- Lower half of a swivelling two-wheel drive unit under a floor robot. It closes the greased gear room and holds the axle in from below.
- Datum: floor under the swivel axis; x along the axle, z up.
- Axle centre z 9. Its journals, Ø3 at x 8 to 11 and Ø3.5 at x −8 to −11, are shared half and half with the upper housing, whose joint face is at z 9.
- A bevel gear of Ø9.4 turns on the axle inside x ±8. The gear room above is 16 × 14.1, corner radius 3.5.
- The upper housing's plate is 1.5 thick, with edges for hooks at y ±12.2, x ±4.2. It has bosses for 1.7 × 8 tapping screws at (8, 7.7) and (−8, −7.7).
- Tyres Ø18 fill x 13 to 17.5 on both sides; a hub starts at x 11.2.
- The unit turns in a well of radius 21.2.
- Robot weight pushes the axle up; a stalled drive pushes it down with 8 N and sideways with 26 N.
- 200,000 needed yearly.

The robot's weight presses the axle into the upper housing, so this half sees only the 8 N and its share of the 26 N, and ABS is strong enough.

The floor plate is 1.5 mm thick with its underside at z 2.5. That leaves 0.3 mm under the bevel gear and 2.5 mm over the floor. From the plate a wall rises round the gear room to the joint at z 9 and keeps the grease in. The two half-bearings in it have 0.2 mm of play. Their different diameters let the cap close one way only.

Two clips hook about 0.4 mm over the upper plate and hold the cap while the two diagonal screws are driven. The screw heads are sunk above the underside. The outline is a circle of radius 18.5 with flats at x ±11, clear of the wheels.

It is injection moulded. Each clip stands over a window through which the mould forms the hook, so no slides are needed.

CAD program (build123d, mm):

```python
"""Turret cap."""

from math import radians, tan
from build123d import *

DRAFT, SHUT_OFF = 1, 3  # degrees: on walls, and on faces where the mould halves meet
TYRE_D = 18
AXLE_Z = TYRE_D / 2
AXLE_BODY_D = 3.5
AXLE_D = 3
AXLE_SEAT_X = 8
CAP_R, CAP_FLAT, CAP_HORN, CAP_Z, CAP_T = 18.5, 11, 13, 2.5, 1.5
CAP_SCREWS, CAP_SEAT = [(8, 7.7), (-8, -7.7)], 5.5
CLIP_Y, CLIP_WINDOW = 12.5, (8, 4.2)
CLIP_Z = AXLE_Z + CAP_T + 0.25
BEVEL_WHEEL_R = 6.6
RUN = 0.2
CUT = Mode.SUBTRACT


def outline(*corners):
    """A closed sketch through (x, y) or (x, y, corner radius)."""
    with BuildSketch() as sketch:
        Polygon(*[c[:2] for c in corners], align=None)
        for x, y, radius in (c for c in corners if len(c) == 3):
            fillet(sketch.vertices().sort_by_distance((x, y, 0))[0], radius)
    return sketch.sketch


def panel(x0, x1, y0, y1, radius=0):
    return outline(*[(x, y, radius) if radius else (x, y) for x, y in ((x0, y0), (x1, y0), (x1, y1), (x0, y1))])


def pad(width, length, radius=0):
    return panel(-width / 2, width / 2, -length / 2, length / 2, radius)


def drafted(sketch, z0, z1, draft=DRAFT):
    """The sketch, drawn at z0 and narrowing toward z1."""
    solids = extrude(sketch, abs(z1 - z0), dir=(0, 0, 1 if z1 > z0 else -1), mode=Mode.PRIVATE).solids()
    if draft:
        solids = [s.draft(s.faces().sort_by(Axis.Z)[1:-1], Plane.XY, draft if z1 > z0 else -draft) for s in solids]
    return Part(solids).moved(Pos(Z=z0))


def prism(sketch, z0, z1, draft=DRAFT, mode=Mode.ADD):
    add(drafted(sketch, z0, z1, draft), mode=mode)


def turn(*corners, arc=360, mode=Mode.ADD):
    """A profile of (radius, z) revolved about z."""
    add(revolve(outline(*corners).moved(Plane.XZ.location), Axis.Z, arc, mode=Mode.PRIVATE), mode=mode)


def post(d, z0, z1, draft=0.6, mode=Mode.ADD):
    """A round boss or hole of diameter d at z0, narrowing toward z1."""
    turn((0, z0), (d / 2, z0), (d / 2 - abs(z1 - z0) * tan(radians(draft)), z1), (0, z1), mode=mode)


def across(sketch, plane, width, mode=Mode.ADD):
    """A profile on an upright plane, extruded evenly to both sides."""
    add(extrude(sketch.moved(plane.location), width / 2, both=True, mode=Mode.PRIVATE), mode=mode)


def cap_outline():
    with BuildSketch() as sketch:
        Circle(CAP_R)
        for s in (1, -1):
            add(outline((s * CAP_FLAT, -12), (s * CAP_HORN, -13.2), (s * 25, -13.2), (s * 25, 13.2), (s * CAP_HORN, 13.2), (s * CAP_FLAT, 12)), mode=CUT)
    return sketch.sketch


def gear_room(by=0):
    """The closed, greased room of the turret's bevel gears."""
    return pad(2 * (AXLE_SEAT_X + by), 2 * (BEVEL_WHEEL_R + 0.45 + by), 3.5 + by)


def axle_bearings():
    """Cuts the axle's two bearings into a half of the turret; they differ in size, so the halves close one way only."""
    for way, d in ((1, AXLE_D), (-1, AXLE_BODY_D)):
        with Locations((way * CAP_R / 2, 0, AXLE_Z)):
            Cylinder((d + RUN) / 2, CAP_R, rotation=(0, 90, 0), mode=CUT)


def clip_window():
    """The room under a clip of the turret cap."""
    width, depth = CLIP_WINDOW
    with BuildPart() as room:
        across(outline((CLIP_Y - depth, CAP_Z), (CLIP_Y, CAP_Z), (CLIP_Y - 0.1, CLIP_Z), (CLIP_Y - depth + 0.5, CLIP_Z)), Plane.YZ, width)
        prism(pad(width, 40), CAP_Z, CLIP_Z, SHUT_OFF, Mode.INTERSECT)
    return room.part


plate, tip = CAP_Z + CAP_T, CLIP_Z + 1.9
with BuildPart() as clip:
    across(outline((CLIP_Y, CAP_Z), (CLIP_Y + 1.15, CAP_Z), (CLIP_Y + 1.05, tip), (CLIP_Y + 0.1, tip), (CLIP_Y - 0.7, CLIP_Z + 0.4), (CLIP_Y - 0.7, CLIP_Z), (CLIP_Y - 0.1, CLIP_Z)), Plane.YZ, CLIP_WINDOW[0])
    prism(pad(CLIP_WINDOW[0], 40), CAP_Z, tip, SHUT_OFF, Mode.INTERSECT)
with BuildPart() as cap:
    prism(cap_outline(), plate, CAP_Z, 0)
    # The wall that shuts the gears in, with the axle's seats
    prism(gear_room(1.2), plate, AXLE_Z, 0.6)
    prism(pad(2 * CAP_FLAT, 6), plate, AXLE_Z, 0.6)
    prism(gear_room(), AXLE_Z, plate, 0.6, CUT)
    with PolarLocations(0, 2):
        # Skirt and clip
        with Locations(Rot(Z=50)):
            turn((CAP_R - 1.3, plate), (CAP_R, plate), (CAP_R - 0.1, plate + 3), (CAP_R - 1.2, plate + 3), arc=80)
        add(clip.part)
        add(clip_window(), mode=CUT)
    with Locations(*CAP_SCREWS):
        post(5.7, plate, AXLE_Z)
        turn((0, CAP_Z), (2.1, CAP_Z), (1.8, CAP_Z + 0.3), (1.75, CAP_SEAT), (1, CAP_SEAT), (0.95, AXLE_Z), (0, AXLE_Z), mode=CUT)
    axle_bearings()

result = cap.part
```
